- Holds a cable pipe on top of a tilting beam, and clamps the cables just before they enter it.
- Datum: the pipe's mouth; y runs along the pipe.
- Pipe: steel, 50 diameter. It lies straight for 100 mm and then rises.
- The only support below is a cross tube from y = 44 to 144, its edges rounded to 12 mm. It can take two M8 screws, at x = ±42, y = 94.
- Cable clamp: 66 across, 30 along y and 32 high, held by one M8 × 40 screw from above. It should leave at least 45 mm of free cable before the mouth.
- Load: the cables may tug with 200 N in any direction.
- A work table turns 91 above the tube's top and ends above the mouth, at y = 0. Fixture bolts may stand 35 out below it, as far out as y = −90.
- 60 a year.

One flat plate can carry both pipe and clamp, so they keep their alignment when the unit is lifted out. It is laser-cut from S235, and the pipe is welded along it.

The plate is 210 × 110, from y = −95 to 115. The clamp's M8 thread is at y = −75, which puts the clamp's near face 60 from the mouth and leaves room for the free cable and the pipe's end bush.

An upward tug is the worst, as only the two screws hold the plate down, 169 mm from the clamp's centre. 200 N gives 33.8 N m there, and at 8 mm thickness, less the two 9 mm holes, the stress is 33,800 / (92 × 8² / 6) ≈ 34 MPa, even without the pipe's help. S235 yields at 235 MPa. The same 8 mm takes all the thread that a 40 mm screw has left below a 32 mm clamp.

Two 9 mm holes at x = ±42 leave about 10 mm between the screws' heads and the pipe, so a hex key goes straight down. The head of the clamp's screw ends 8 + 32 + 8 = 48 mm above the tube, 8 mm below the longest fixture bolt. The corners are rounded to 10 mm to spare cables and hands.

The part in FreeCAD (millimetres):

```python
"""Pipe foot. Carries the pipe, and the clamp in front of its mouth. The origin lies below the mouth, on the plate's underside."""

import FreeCAD as App
import Part
from FreeCAD import Vector

CLEAR = {3: 3.4, 4: 4.5, 5: 5.5, 6: 6.6, 8: 9, 10: 11, 12: 13.5, 16: 17.5}  # ISO 273 medium holes
WALL = 10  # here the radius of the plate's corners
END_T = 6  # plates that close the tubes
BEAM_L = 1900
BEAM_TUBE = 100
BEAM_TUBE_L = BEAM_L - 2 * END_T
BEAM_END_Y = (BEAM_TUBE_L - BEAM_TUBE) / 2
TABLE_D = 1600
PIPE_FOOT_W, PIPE_FOOT_T, PIPE_FOOT_FROM, PIPE_FOOT_TO, PIPE_CLAMP_Y = 110, 8, -95, 115, -75  # along the pipe from its mouth
PIPE_Y = TABLE_D / 2
PIPE_SCREW_X = 42

END_TUBE_HOLES = [(s * PIPE_SCREW_X, 0) for s in (-1, 1)]
PIPE_SCREWS = [(x, BEAM_END_Y - PIPE_Y) for x, _ in END_TUBE_HOLES]


def drill(shape, points, d):
    for x, y in points:
        shape = shape.cut(Part.makeCylinder(d / 2, PIPE_FOOT_T + 2, Vector(x, y, -1)))
    return shape


part = Part.makeBox(PIPE_FOOT_W, PIPE_FOOT_TO - PIPE_FOOT_FROM, PIPE_FOOT_T, Vector(-PIPE_FOOT_W / 2, PIPE_FOOT_FROM, 0))
part = part.makeFillet(WALL, [e for e in part.Edges if e.BoundBox.ZLength > PIPE_FOOT_T / 2])
part = drill(part, PIPE_SCREWS, CLEAR[8])
part = drill(part, [(0, PIPE_CLAMP_Y)], 8)

result = part
Part.show(result)
```
